Joins a faucet's hollow body to the threaded shank that pulls it down on the counter. Heights are from the body's foot.

- Body: M45 x 1 thread from 1.5 to 13 mm, below it a 47.2 mm recess, 1.5 mm deep.
- The cover plate's top lies 0.65 mm below the foot; that gap sets the squeeze of a gasket with a 44 mm hole. The ring must hold the gap.
- Shank: M33 x 1.5, 28 mm bore, entering from below.
- A hose with a 10.6 mm ferrule is fed down blind through the body and must find the shank's bore.
- Other hoses' ferrules hang down to 42 mm.
- Clamp load up to 2 kN; 11.5 N·m overturning.
- Dry, but damp air. Fitted from below at the factory.
- 50,000 a year.

Two concentric threads and a stop face that must run true suggest one turned piece. Brass tube machines quickly and resists damp.

The flange seats in the body's recess. Below it a 43.5 mm foot projects 0.65 mm, passes through the gasket and bears on the plate, so metal sets the gap and foam doesn't. Overturning about that foot needs 11.5 / 0.02175 = 530 N of clamp, well under 2 kN.

The shank screws up to a lip at 10.5 mm, with a relief before it so that the thread can be cut fully. Above the lip the bore opens from 29 to 41 mm at the ring's top, 16 mm up: a funnel that leads the ferrule into the shank.

Two 3 mm holes in the foot take a pin spanner.

CAD program (FreeCAD, mm):

```python
"""Base ring. It joins body and shank; its foot bears on the plate and sets the base gasket's squeeze, and its top funnels the pull-down hose into the shank."""

import FreeCAD as App
import Part
from FreeCAD import Vector

LEAD_IN, RELIEF, RELIEF_WIDTH = 0.7, 1.4, 2  # a fine thread's chamfer, and its relief off the diameter
PLATE_TOP = 7.5
BASE_GASKET = 1
FOAM_SQUEEZE = 0.35
BODY_Z = PLATE_TOP + BASE_GASKET * (1 - FOAM_SQUEEZE)
RING_THREAD, RING_HEIGHT, RING_FLANGE, RING_FLANGE_T = 45, 12, 47, 1.5  # M45 x 1
RING_LIP, RING_RELIEF, SPANNER_CIRCLE, SPANNER_HOLE = 29, 2.65, 38.5, 3
RING_FOOT, RING_FOOT_D, RING_TOP, FUNNEL_D = PLATE_TOP - BODY_Z, 43.5, 16, 42
SHANK_THREAD = 33
RING_SOCKET = 10.5


def revolved(*profile):
    """A solid of revolution about z from its half section: (radius, height)."""
    points = [Vector(r, 0, z) for r, z in profile]
    face = Part.Face(Part.makePolygon(points + points[:1]))
    return face.revolve(Vector(0, 0, 0), Vector(0, 0, 1), 360)


def stepped(*steps):
    """A round core about z through (diameter, height)."""
    return revolved((0, steps[0][1]), *[(d / 2, z) for d, z in steps], (0, steps[-1][1]))


def male_thread(d, shoulder, tip):
    """The steps of a thread, from the relief at its shoulder to the chamfer at its tip."""
    way = 1 if tip > shoulder else -1
    start = shoulder + way * RELIEF_WIDTH
    return [(d - RELIEF, shoulder), (d - RELIEF, start), (d, start), (d, tip - way * LEAD_IN), (d - 2 * LEAD_IN, tip)]


ring = stepped((RING_FOOT_D, RING_FOOT), (RING_FOOT_D, 0), (RING_FLANGE, 0), (RING_FLANGE, RING_FLANGE_T), *male_thread(RING_THREAD, RING_FLANGE_T, RING_HEIGHT))
ring = ring.fuse(Part.makeCylinder(FUNNEL_D / 2, RING_TOP))
ring = ring.cut(stepped((SHANK_THREAD, RING_FOOT), (SHANK_THREAD, RING_SOCKET), (RING_LIP, RING_SOCKET), (RING_LIP, RING_HEIGHT), (FUNNEL_D - 1, RING_TOP)))
ring = ring.cut(Part.makeCylinder(SHANK_THREAD / 2 + 0.2, RING_RELIEF, Vector(0, 0, RING_SOCKET - RING_RELIEF)))
for x in (SPANNER_CIRCLE / 2, -SPANNER_CIRCLE / 2):
    ring = ring.cut(Part.makeCylinder(SPANNER_HOLE / 2, SPANNER_HOLE, Vector(x, 0, RING_FOOT)))

result = ring.removeSplitter()
Part.show(result)
```
